The deck of a delivery robot's base carries the cabinet above and hangs sensors and a computer below.

Datum: robot centre, front toward −y, heights from the deck's underside.
- It rests on two bulkhead flanges, y ±116 to ±162, x ±198, with M6 threads at (±130, ±145).
- Cabinet posts: 20 mm across, M8 from below, at (±170, ±145). The flanges have 15 mm holes there for the screws' heads. Together they bring up to 900 N.
- Lidar: 56 mm square, rising through the deck at (0, −192). Its bracket takes M4 screws from below at (±47, −208) and (±47, −176).
- Sonar brackets: M4 from below at (±18, ±234).
- Computer below: M4 from above at (±55, ±48). Inertial sensor below: M3 from above at (120, ±14).
- Cable sleeve: 26 mm, at (−70, 232).
- Room: 474 × 524 in plan; the cover's inside is 4.4 above the underside. The cover is open over the middle 390 × 444, with a notch 30 wide for the cable sleeve.
- 200 a year.

The posts stand directly over the bulkhead flanges and reach past the 15 mm holes all round, so their 900 N passes straight down and the plate hardly bends. What sets the thickness is the threads: brackets screwed from below need them in the plate itself. At 4 mm, M4 gets nearly six turns, and 0.4 remains under the cover.

I cut it flat from 5052 aluminium by laser, 410 × 506 with 28 mm corners, and drill and tap the small holes in a jig. Eight M4 holes serve the lidar and sonar brackets. The units hung by screws from above get clearance holes: 4.5 for the computer and 3.4 for the inertial sensor.

A 58 mm square window gives the lidar 1 mm a side. The cable sleeve has a 26.5 hole. Posts get 9 mm holes and the bulkhead screws 6.6.

CAD program (build123d, mm):

```python
"""Top plate."""

from functools import cache
from build123d import *

UP = (0, 0, 1)
CLEAR = {3: 3.4, 4: 4.5, 5: 5.5, 6: 6.6, 8: 9}


def four(x, y, z=0):
    return [(sx * x, sy * y, z) for sy in (-1, 1) for sx in (-1, 1)]


def two(x, y=0, z=0):
    return [(-x, y, z), (x, y, z)]


def moved(points, x=0, y=0, z=0):
    return [(p[0] + x, p[1] + y, p[2] + z) for p in points]


CORNER = 45
DEPTH = 540
EYE_Z = 170
TOP_Z, TOP_T, TOP_INSET, TOP_X = 214, 4, 17, 205
TOP_SCREWS = four(130, 145)
POSTS = four(170, 145)
TRUNK, TRUNK_D = (-70, 232, 0), 26
NAV_HOLES = four(55, 48)
IMU_AT = (120, 0, TOP_Z)
IMU_HOLES = [(0, -14, 0), (0, 14, 0)]
LIDAR_AT = (0, -192, 198)
LIDAR_EARS = four(47, 16)
SONAR_Y = 246
SONAR_EARS = two(18, 12)
REAR_EYE_Z = 198


def on(point, way):
    """The place at point whose z axis runs along way."""
    return Location(Plane(point, z_dir=way))


def drill(d, points, way=UP, reach=1200):
    """Through holes along way, reach to either side of each point."""
    with Locations(*[on(p, way) for p in points]):
        Cylinder(d / 2, 2 * reach, mode=Mode.SUBTRACT)


def windows(plane, size, r, centres, reach=600):
    """Rounded windows right through."""
    with BuildSketch(plane) as cuts:
        with Locations(*centres):
            RectangleRounded(*size, r)
    extrude(cuts.sketch, amount=reach, both=True, mode=Mode.SUBTRACT)


SONARS = [Rot(0, 0, turn) * Pos(0, -SONAR_Y, z) for turn, z in ((0, EYE_Z), (180, REAR_EYE_Z))]


@cache
def make_top_plate():
    with BuildPart() as plate:
        with BuildSketch():
            RectangleRounded(2 * TOP_X, DEPTH - 2 * TOP_INSET, CORNER - TOP_INSET)
        extrude(amount=TOP_T)
        windows(Plane.XY, (58, 58), 4, [LIDAR_AT[:2]])
        drill(TRUNK_D + 0.5, [TRUNK])
        drill(CLEAR[8], POSTS)
        drill(CLEAR[6], TOP_SCREWS)
        drill(CLEAR[4], NAV_HOLES)
        drill(CLEAR[3], moved(IMU_HOLES, *IMU_AT))
        drill(4, moved(LIDAR_EARS, *LIDAR_AT) + [tuple((s * Pos(p)).position) for s in SONARS for p in SONAR_EARS])
    return plate.part


result = make_top_plate()
```
